Along the front of a welded machine stand run two horizontal rails, one above the other, 2800 mm long and held at their ends. Uprights between them make the two share the table's load.

- Four per machine at a pitch of 560 mm, 240 a year.
- Both rails are 40 mm wide. The gap from the lower one's top to the upper one's underside is 425 mm.
- A person leaning on the table puts up to 800 N into the upper rail, which may land on one upright.
- Welded at both ends, then painted with the stand.

Strength hardly matters here: 800 N on the 294 mm² of a 40 x 40 x 2 tube is under 3 MPa. The rails choose the size. A 40 mm square tube is flush with both, so it sits on their side walls and can be welded all round.

It is S235, sawn square to 425 mm. Welding shuts both ends, so a 5 mm vent goes through one wall, 60 mm from the lower end, to let the hot air out.

The model, in build123d:

```python
"""Post."""

import math
from build123d import *

FORE = (0, -1, 0)
TOP = 780
BOARD = 25
UNDER = TOP - BOARD
LOW_TUBE = (40, 80, 2.5, 5)
RAIL_TUBE = (40, 100, 3, 6)
POST_TUBE, ARM_TUBE = (40, 40, 2, 4), (30, 50, 2, 4)
LOW_Z = 100
LOW_TOP = LOW_Z + LOW_TUBE[1]
RAIL_TOP = UNDER - ARM_TUBE[1]
RAIL_Z = RAIL_TOP - RAIL_TUBE[1]
VENT = 5  # lets the air out of a tube that is welded shut
BASE = (Align.CENTER, Align.CENTER, Align.MIN)


def outline(points):
    """A face through corner points; a third number rounds that corner."""
    spots, runs = [Vector(*p[:2]) for p in points], []
    for k, p in enumerate(spots):
        r = points[k][2] if len(points[k]) > 2 else 0
        a, b = (spots[k - 1] - p).normalized(), (spots[(k + 1) % len(spots)] - p).normalized()
        half = math.radians(a.get_angle(b)) / 2
        runs.append((p + a * (r / math.tan(half)), p + (a + b).normalized() * (r / math.sin(half) - r), p + b * (r / math.tan(half))) if r else (p,))
    edges = []
    for run, following in zip(runs, runs[1:] + runs[:1]):
        if len(run) == 3:
            edges.append(Edge.make_three_point_arc(*run))
        if (following[0] - run[-1]).length > 1e-6:
            edges.append(Edge.make_line(run[-1], following[0]))
    return Face(Wire(edges))


def prism(face, plane, start, end, mode=Mode.ADD):
    """Extrudes a sketch, laid on the plane, from start to end along the plane's normal."""
    extrude(plane.offset(start) * face, end - start, dir=plane.z_dir, mode=mode)


def rods(d, spots, way, length, mode=Mode.ADD):
    with Locations(*(Plane(p, z_dir=way) for p in spots)):
        Cylinder(d / 2, length, align=BASE, mode=mode)


def holes(d, spots, way, depth):
    rods(d, spots, way, depth, Mode.SUBTRACT)


def rounded_box(w, h, r):
    return outline([(x * w / 2, y * h / 2, r) for x, y in ((-1, -1), (1, -1), (1, 1), (-1, 1))])


def tube(section, plane, start, end):
    w, h, wall, r = section
    prism(Face(rounded_box(w, h, r).outer_wire(), [rounded_box(w - 2 * wall, h - 2 * wall, r - wall).outer_wire()]), plane, start, end)


ALONG_Z = Plane.XY

with BuildPart() as p:
    tube(POST_TUBE, ALONG_Z, 0, RAIL_Z - LOW_TOP)
    holes(VENT, [(0, POST_TUBE[1] / 2, 60)], FORE, POST_TUBE[2])

result = p.part
```
